A sprung lid on a watertight wall socket swings on this pin.

- Two plastic cheeks, 33.2 mm over their outer faces and 24.1 mm apart inside, each with a 3.92 mm hole.
- The lid's arm turns between them on a 4.25 mm hole through each of its two side plates, and swings 115°. The plates are 4.5 mm thick and run 0.3 mm inside the cheeks.
- A torsion spring with a 6 mm inside diameter sits round the middle and must stay free.
- The pin is pushed in from one side, must stop at the right depth and must not work out.
- Worst load: a knock on the open lid puts up to about 1,000 N across the pin, shared by both cheeks.
- Washed down and used outdoors or in; no maintenance.
- 50,000 a year.

Wash-down rules out plain steel, so the pin is 304 stainless, cold headed in one blow from wire.

- At 4 mm it is a 0.08 mm press fit in the cheeks and runs with 0.25 mm of play in the arm. It clears the spring by 1 mm all round.
- The knock shears it at two places: 1,000 / (2 × 12.6) = 40 MPa, which is low for this steel. Bending matters more: each plate of the arm pushes with 500 N, 4.9 mm from the middle of its cheek, and 500 × 4.9 / 6.28 = 390 MPa. Soft 304 yields at about 210 MPa, so the wire must be cold drawn, with a proof stress of at least 450 MPa, as in A2-70 screws.
- The far cheek bears on only 3.5 mm, because the pin's tapered end lies in it: 500 / (3.5 × 4) = 36 MPa of bearing pressure on the plastic.
- A head 6 mm across and 1.5 mm thick stops it at depth.
- A plain press fit wouldn't keep it from working out: the cheeks are PA6, which creeps, and the 0.08 mm slackens. So a diamond knurl of 0.5 mm pitch, 3 mm long and 4.2 mm over its crests, is rolled under the head. Its crests bite 0.14 mm a side into the near cheek, and the plastic creeps into the knurl and locks it. It starts 0.5 mm below the head, to leave room for the rolling dies, and ends 1 mm short of the cheek's inner face, clear of the arm. The model shows it as a plain band over the crests.
- The shank is 33.2 mm long, so it ends flush with the far cheek.
- A slight taper over the last 1 mm starts it in the holes.

The model, in FreeCAD:

```python
"""Hinge pin."""

import FreeCAD as App
import Part
from FreeCAD import Vector

BREAK = 0.3
BRACKET_W = 33.2
PIN_D = 4
PIN_HEAD_D = 6
PIN_HEAD_H = 1.5
KNURL_D = 4.2  # over the crests of a rolled diamond knurl, 0.5 pitch, drawn as a plain band
KNURL_FROM = 0.5  # below the head
KNURL_TO = 3.5
PIN_PROFILE = [(0, -PIN_HEAD_H), (PIN_HEAD_D / 2 - BREAK, -PIN_HEAD_H), (PIN_HEAD_D / 2, BREAK - PIN_HEAD_H), (PIN_HEAD_D / 2, 0),
               (PIN_D / 2, 0), (PIN_D / 2, KNURL_FROM), (KNURL_D / 2, KNURL_FROM), (KNURL_D / 2, KNURL_TO), (PIN_D / 2, KNURL_TO),
               (PIN_D / 2, BRACKET_W - 1), (PIN_D / 2 - BREAK, BRACKET_W), (0, BRACKET_W)]

points = [Vector(x, 0, z) for x, z in PIN_PROFILE]
profile = Part.Face(Part.makePolygon(points + points[:1]))
pin = profile.revolve(Vector(0, 0, 0), Vector(0, 0, 1), 360)

result = pin
Part.show(result)
```
